A 1.2 kg battery hangs beside a trolley's frame and must lift straight off by hand. You're designing what it hangs on.

The frame tube is 28 mm across and arches at a 740 mm radius. A separate cap clamps from the far side with two M4 screws, 19.5 mm above and below the tube's centre, into brass inserts 5 mm across and 6 long.

The battery's flat wall stands 21.8 mm from the tube's centre. It has two upright hooked rails, 96.6 mm apart inside, with slots 4.1 deep at the ledges, which the mould's draft deepens to 4.8 at their lower ends; the hooks reach 5 mm in behind, over 34 mm of height. A ledge on each stops 15 mm from the middle and rests 14 mm above the tube's centre. A rubber foot, 10 across and 3 thick, should take up the rattle.

On bumps reckon with three times the weight, 36 N, 54 mm out from the tube's centre. Mud and rain; 1,500 a year.

I mould plate and saddle as one piece in glass-filled nylon, since the hooks need a stiff, straight edge and the clamp mustn't creep loose.

The plate is 96 x 44 and 3.5 thick, so it slides in the rails with 0.3 mm at each edge and 0.6 in the slots, measured at the ledges. Its top edge, 14 mm above the tube's centre, carries the ledges. It continues 30 mm below, past the rails' ends.

Behind it, a block 26 mm along the tube follows the arch. It stops 0.5 mm short of the tube's middle so that the cap can pull tight. On bumps its friction has to hold 36 N x 54 mm = 2 N m, or 140 N at the tube's surface. The block is cored from the battery's side to about 3 mm over the tube, which avoids a thick lump that would sink, and leaves 6 mm of depth for the inserts.

The rubber foot sits in a recess 1.3 deep, and stands out 1.7. At its height the slots are 4.7 deep, 1.2 more than the plate, so it stays squeezed by 0.5 mm when it has pushed the battery's hooks tight against the plate.

The model, in CadQuery:

```python
"""Battery bracket.

The origin is the tube's centre, at the top of its arch; X runs along the tube, Y points up and Z to the battery.
"""

import math
import cadquery as cq

LEFT, RIGHT = -1, 1
SIDES = (LEFT, RIGHT)


def tan(angle):
    return math.tan(math.radians(angle))


TUBE_D = 28
LOWER_R = 740
CLAMP_GAP = 0.5
HANGER_PLATE, PLATE_Z, PLATE_DROP, SADDLE_SCREW = (96, 44, 3.5), 18, 30, 19.5
BUMPER_SINK = 1.3  # a rubber foot in the plate pushes the battery's hooks tight against it
BUMPER = (26, -14, PLATE_Z + HANGER_PLATE[2] - BUMPER_SINK)


def saddle_room(radius):
    """A frame tube that arches over the origin, along X."""
    return (
        cq.Workplane("YZ")
        .circle(TUBE_D / 2)
        .revolve(6, (-radius, 0), (-radius, 1))
        .rotate((0, -radius, 0), (0, -radius, 1), -3)
    )


def rounded_box(size, corner, z0, z1, draft, at=(0, 0)):
    """Has its size at z0 and narrows toward z1."""
    less = 2 * abs(z1 - z0) * tan(draft)
    wide = cq.Sketch().rect(size[0], size[1]).vertices().fillet(corner)
    narrow = cq.Sketch().rect(size[0] - less, size[1] - less).vertices().fillet(corner - less / 2)
    return (
        cq.Workplane("XY", origin=(*at, z0))
        .placeSketch(wide, narrow.moved(cq.Location((0, 0, z1 - z0))))
        .loft(ruled=True)
    )


def peg(radius, z0, z1, draft):
    """A round boss or core with that radius at z0, narrowing toward z1."""
    return (
        cq.Workplane("XZ")
        .polyline([(0, z0), (radius, z0), (radius - abs(z1 - z0) * tan(draft), z1), (0, z1)])
        .close()
        .revolve(360, (0, 0), (0, 1))
    )


def bracket_room():
    """Cores the saddle from the battery's side."""
    return rounded_box((20, 2 * SADDLE_SCREW + 6), 7, PLATE_Z + HANGER_PLATE[2], 6.5, 1).cut(
        cq.Workplane("YZ").circle(TUBE_D / 2 + 3).extrude(20, both=True)
    )


length, height, thick = HANGER_PLATE
bracket = (
    rounded_box((length, height), 4, PLATE_Z + thick, PLATE_Z, 1, (0, height / 2 - PLATE_DROP))
    .union(rounded_box((26, 2 * SADDLE_SCREW + 12), 10, PLATE_Z + thick, CLAMP_GAP, 1))
    .cut(bracket_room())
    .cut(saddle_room(LOWER_R))
    .copyWorkplane(cq.Workplane("XY", origin=(0, 0, PLATE_Z + thick)))
    .pushPoints([(0, side * SADDLE_SCREW) for side in SIDES])
    .hole(5 - 0.2)
    .cut(peg(5.3, BUMPER_SINK, 0, 2).translate(BUMPER))
)

result = bracket
```
